In each of three robot joints this part holds the outer ring of a 60 x 76 x 8 mm crossed-roller bearing in its housing, against tilting peaks of 100 Nm, and closes the joint round the turning output. Measured outward from the bearing's face, there is 4.5 mm of depth inside an M80 x 0.75 thread, which stops 1.2 mm short of that face; the output passes through at 64 mm diameter with a 1.78 mm X-ring on a 61.5 mm groove floor, and a tool can reach in only between diameters of 72 and 80 mm. The bearing's inner ring turns and mustn't be touched; the yearly need is 3,000.

This part is both a clamp and a seal's running face. I turn it from 6061 as a ring nut 4 mm long, with 3.4 mm of M80 x 0.75 thread. The 100 Nm tilt pulls on one side, and there as hard as an even pull of 4 x 100 / 0.068 = 5.9 kN; 2.8 mm of the thread engages, and over its roughly 350 mm² that's about 17 MPa, which is little for 6061.

A nose 0.6 mm high, from 71 to 75.6 mm in diameter, bears on the outer ring only and keeps the rest clear of the turning one. The 64.6 mm bore leaves the output 0.3 mm all round and squeezes the X-ring to 1.55 mm, or 13%. Soft aluminium would wear under it, so the nut is hard-anodised. A 0.5 mm chamfer leads the ring in.

Six 1.5 mm pin holes on a 76.4 mm circle lie within the open annulus, where a tubular spanner reaches them.

The model, in build123d:

```python
"""Large outer nut. The bearing's face lies at z = 12.5, and outward is toward -z."""

import math
from build123d import *

LEAD_IN = 0.5             # chamfer at bores, spigots and shaft ends
EDGE = 0.3                # chamfer at thin rims
SPANNER_HOLE = (1.5, 1.8)
SPANNER_ANGLES = range(0, 360, 60)
RING_WIDTH = 2.2          # bright ring beside each seam
SEAM_GAP = 0.2            # band to housing
X_GLAND = 1.55
SEAL_STOP = 0.8
PRESSURE_RING = 2
GEAR_SCREW = 3
WAVE_SCREW = 2
SPRING_ROOM = 1
TUBE_GRIP = 5
RING_HUB = 3.4
RING_GAP = 0.4
READ_HEAD = 1
BRIDGE = 3
BOARD = 1.6
BOARD_NOTCH = 3.2
PLUG_GRIP = 2
PLUG_NOSE = 3
WIRE_GAP = 0.25
ROW_HALF = 2


class Connector:
    """A latched plug and its socket."""

    def __init__(self, family, poles):
        self.series, self.pitch, self.thick, ends, self.length, self.amps = family
        self.family, self.poles, self.span = family, poles, (poles - 1) * self.pitch
        self.wide, self.mated = self.span + ends, self.length + PLUG_GRIP

    def pole(self, k):
        return k * self.pitch - self.span / 2


POWER, DATA, SIGNAL = ("Pico-Lock", 2, 2, 6, 7, 5), ("Pico-Lock", 1.5, 2, 5.3, 6, 3), ("Pico-Clasp", 1, 3.1, 3, 4.8, 2)
CONNECTORS = {"Large bus": Connector(POWER, 6), "Large motor": Connector(POWER, 10), "Small bus": Connector(POWER, 4), "Small motor": Connector(POWER, 6),
              "Link": Connector(DATA, 4), "Brake": Connector(DATA, 5), "Hand": Connector(SIGNAL, 6), "Gripper": Connector(SIGNAL, 8),
              "Serial": Connector(SIGNAL, 5), "Light": Connector(SIGNAL, 4), "Strip": Connector(SIGNAL, 7), "Button": Connector(SIGNAL, 2)}


class Lead:
    """One wire of the harness, and the plug that it ends in."""

    def __init__(self, d, colour, plug):
        self.d, self.colour, self.plug = d, colour, plug


class Row:
    """Wires side by side, as an oval bush holds them."""

    def __init__(self, *wires):
        self.wires, self.width = wires, sum(wire.d + WIRE_GAP for wire in wires)
        self.centres = self.width - ROW_HALF      # of the bush's round ends
        self.y = {wire: sum(other.d + WIRE_GAP for other in wires[:k]) + (wire.d + WIRE_GAP - self.width) / 2 for k, wire in enumerate(wires)}


CAN, RAILS, USB = Lead(1.6, "blue", "Link"), Lead(1.6, "orange", "Link"), Lead(2, "grey", None)
PLUS, MINUS = ([Lead(1.4, colour, "bus") for _ in range(3)] for colour in ("red", "black"))


class Size:
    """One size of joint. Its z runs from the seam toward the cap, its x toward the port."""

    def __init__(self, **sizes):
        self.__dict__.update(sizes)
        self.rim = self.band + SEAM_GAP                      # the housing begins
        self.lip = self.bore - 0.3                           # the mating lip runs inside the housing's rim
        self.hollow = self.spigot - 2.5                      # cored bore behind a lip
        self.seam_angles, self.gear_angles, self.output_angles = ([(k + 0.5) * 360 / count for k in range(count)] for count in (self.seams, self.gears, self.outputs))
        self.seam_z = self.band / 2                          # screws and key lie under the band
        self.key_floor = self.seam_z - self.key[0] / 2 - EDGE
        self.sleeve, self.roller_seat = self.roller[0] / 2, self.roller[1] / 2
        self.inner_thread, self.outer_thread = self.sleeve - 0.5, self.bore + 0.5
        self.chamber = self.roller_seat - self.land - 0.5    # the shoulder behind the output bearing
        self.nut_z = self.lip_end + 0.5
        self.roller_z = self.nut_z + self.nut
        self.roller_end = self.roller_z + self.roller[2]
        self.sleeve_end = self.roller_end + self.nut
        self.nut_bore, self.nut_step = self.sleeve + self.land + EDGE, self.roller_z - 0.6
        self.x_root, self.x_z = self.nut_bore - X_GLAND, (self.nut_z + self.nut_step) / 2      # the X-ring's groove
        self.gear_z = self.sleeve_end + 0.5 + GEAR_SCREW     # face of the rigid ring
        self.boss_z = self.gear_z - self.cup                 # face of the flexspline's boss
        self.clamp_z = self.boss_z + self.boss_width
        self.clamp_end = self.clamp_z + self.clamp
        self.output_seat = self.output_screw[0] - RING_WIDTH
        self.heads_z = self.output_seat - PRESSURE_RING      # under the heads of the output screws
        self.mouth_z = self.heads_z - self.output_screw[0]
        self.gear_pin_z = self.output_seat + 0.4
        self.web_z = self.gear_z + self.rigid_width
        self.web_back = self.web_z + self.web
        self.plate_z = self.web_z + self.pilot_length
        self.plate_nose = self.web_z + 0.5
        self.plate_groove = self.plate_z + 1.1
        self.shaft_seal_z = self.plate_nose + SEAL_STOP
        self.front_bearing_z = self.shaft_seal_z + self.shaft_seal[2] + 0.2
        self.collar_z = self.front_bearing_z + self.front_bearing[2]
        self.stack_z = self.web_back + 1 + self.end_turns
        self.stack_end = self.stack_z + self.stack
        self.deck = self.stack_end + self.end_turns + 2      # seat of the brake plate
        self.brake_z = self.deck + self.brake_plate
        self.spring_z = self.brake_z - 1.5 - SPRING_ROOM
        self.rear_bearing_z = self.spring_z - self.rear_bearing[2]
        self.brake_end = self.brake_z + self.brake
        self.wave_z = self.gear_z - EDGE
        self.shaft_z = self.wave_z + 3
        self.tube_seal_z = self.wave_z - WAVE_SCREW - EDGE - self.tube_seal[2]      # clear of the generator's screws
        self.encoder_z = self.brake_end + RING_GAP
        self.shaft_end = self.encoder_z + RING_HUB
        self.output_ring_z = self.shaft_end + RING_GAP
        self.head_z = self.output_ring_z + RING_HUB + RING_GAP
        self.bridge_z = self.head_z + READ_HEAD
        self.bridge_angles = (self.bridge_angle, self.bridge_angle + 180)
        self.head_circle = self.tube_bearing[1] / 2 + 5
        self.tube_bore, self.tube_seat = self.tube - 1, self.tube - 0.25
        self.tube_z, self.tube_end = self.clamp_end - TUBE_GRIP, self.bridge_z + BRIDGE + EDGE
        self.board_z = self.bridge_z + BRIDGE + 2
        self.board_top = self.board_z + BOARD
        self.channel_floor = self.stator + 2.4
        self.riser_x = self.bore - 4.2                       # where the cables climb from the port
        self.bus, self.motor = CONNECTORS[self.name + " bus"], CONNECTORS[self.name + " motor"]
        self.wires = (*PLUS[:self.leads], *MINUS[:self.leads], USB, CAN, RAILS)
        self.row = Row(*self.wires)
        self.rim_plug = self.board_r - BOARD_NOTCH - 1.4     # backs of the motor's and the brake's plug


LARGE = Size(
    name="Large", skin=42, seam=41.8, port=41.5, cowl=1.1, band=5.6,
    cap_top=59.5, cap_slope=4.5, cap_r=41.1, cap_round=3.2, cap_wall=1.8, step=39.5, step_slope=20.5,
    skirt=31, skirt_slope=24, skirt_r=45.1, skirt_wall=1.3, cap_circle=37, cap_seats=(56.5, 52.5), cap_angles=(45, 147, 215, 315),
    bore=39.5, spigot=36, lip_end=8, screw=3, seams=16, seam_screw=8, key=(3, 8),
    roller=(60, 76, 8), roller_kn=(5.7, 8.7), roller_edge=0.3, land=2, nut=4,
    gear=20, ratio=120, gear_nm=(64, 113), pitch=25.5, cup=21.5, boss=16, boss_width=3, clamp=7,
    rigid=35, rigid_width=7.5, pilot=27, pilot_length=3, gears=16, gear_circle=31, gear_screw=14, web=8,
    outputs=8, output_circle=12, output_screw=(5, 16), pin_circle=13.5, preload=150,
    shaft_seal=(25, 32, 3), tube_seal=(16, 26, 4), x_ring=60.05, seam_o_ring=70, plate_o_ring=52,
    stator=34, stator_bore=20.5, stack=17, end_turns=4, rotor_seat=13.5, collar=14.3, motor_nm=0.8, motor_amps=15,
    front_bearing=(25, 37, 7), rear_bearing=(25, 37, 7), tube_bearing=(15, 21, 4),
    shaft_bore=8.5, tube=8, wave_circle=10.5, brake_seat=12.3, brake_flats=22.6, encoder_seat=11,
    brake_plate=5, brake=12, brake_r=28, brake_circle=25.3, brake_screw=18, brake_nm=1, brake_watts=7.2,
    encoder=19.5, bridge_angle=160, header_at=(19, 3), board_r=37.5, board_bore=6.5, board_circle=33, lead_circle=30.2,
    leads=3, bundle=3, channel=18)
UP, DOWN = (Align.CENTER, Align.CENTER, Align.MIN), (Align.CENTER, Align.CENTER, Align.MAX)
FLIP = Rot(180, 0, 0)


def chamfered(corners):
    """Corners (r, z) or (r, z, chamfer) as plain points."""
    points = []
    for k, (r, z, *chamfer) in enumerate(corners):
        for other in (corners[k - 1], corners[(k + 1) % len(corners)]) if chamfer else ():
            share = chamfer[0] / math.dist((r, z), other[:2])
            points.append((r + (other[0] - r) * share, z + (other[1] - z) * share))
        points += [] if chamfer else [(r, z)]
    return points


def half_section(*corners):
    points = chamfered(corners)
    area = sum(a[0] * b[1] - a[1] * b[0] for a, b in zip(points, points[1:] + points[:1]))
    with BuildSketch(Plane.XZ) as sketch:
        Polygon(*(points if area > 0 else points[::-1]), align=None)
    return sketch.sketch


def axial(radius, angles, z, turn=Location()):
    return [Rot(0, 0, angle) * Pos(radius, 0, z) * turn for angle in angles]


def drill(places, diameter, depth):
    with Locations(*places):
        Cylinder(diameter / 2, depth, align=DOWN, mode=Mode.SUBTRACT)


def outer_nut_corners(size):
    """From its nose, which bears on the outer ring only; the output's X-ring runs in its bore."""
    nose, bore, step = size.roller_seat - 0.2, size.nut_bore, size.nut_step
    return ([(nose, size.roller_z), (nose, step), (size.outer_thread, step, EDGE), (size.outer_thread, size.nut_z)],
            [(size.chamber, size.roller_z), (size.chamber, step), (bore, step), (bore, size.nut_z, LEAD_IN)])


def outer_nut_holes(size):
    """A tubular pin spanner reaches them through the gap between output and housing, before the output's key pin goes in across it."""
    return axial(size.outer_thread - 1.8, SPANNER_ANGLES, size.nut_z, FLIP)


def plug_nose(thick, wide, length):
    with BuildSketch(Plane.XY.offset(length)) as nose:
        Rectangle(thick - 0.8, wide - 1.8)
        with Locations((0.4 - thick / 2, wide / 8)):
            Rectangle(0.4, 0.8)      # key
    return nose.sketch


def plug(thick, wide, length):
    with BuildPart() as part:
        extrude(plug_nose(thick, wide, length), amount=-PLUG_NOSE)
        with Locations((0, 0, length)):
            Box(thick - 0.2, wide - 1.4, PLUG_GRIP, align=UP)
    return part.part


corners = outer_nut_corners(LARGE)
holes = outer_nut_holes(LARGE)

outside, inside = corners
with BuildPart() as nut:
    revolve(half_section(*outside, *inside[::-1]), Axis.Z)
    drill(holes, *SPANNER_HOLE)

result = nut.part
```
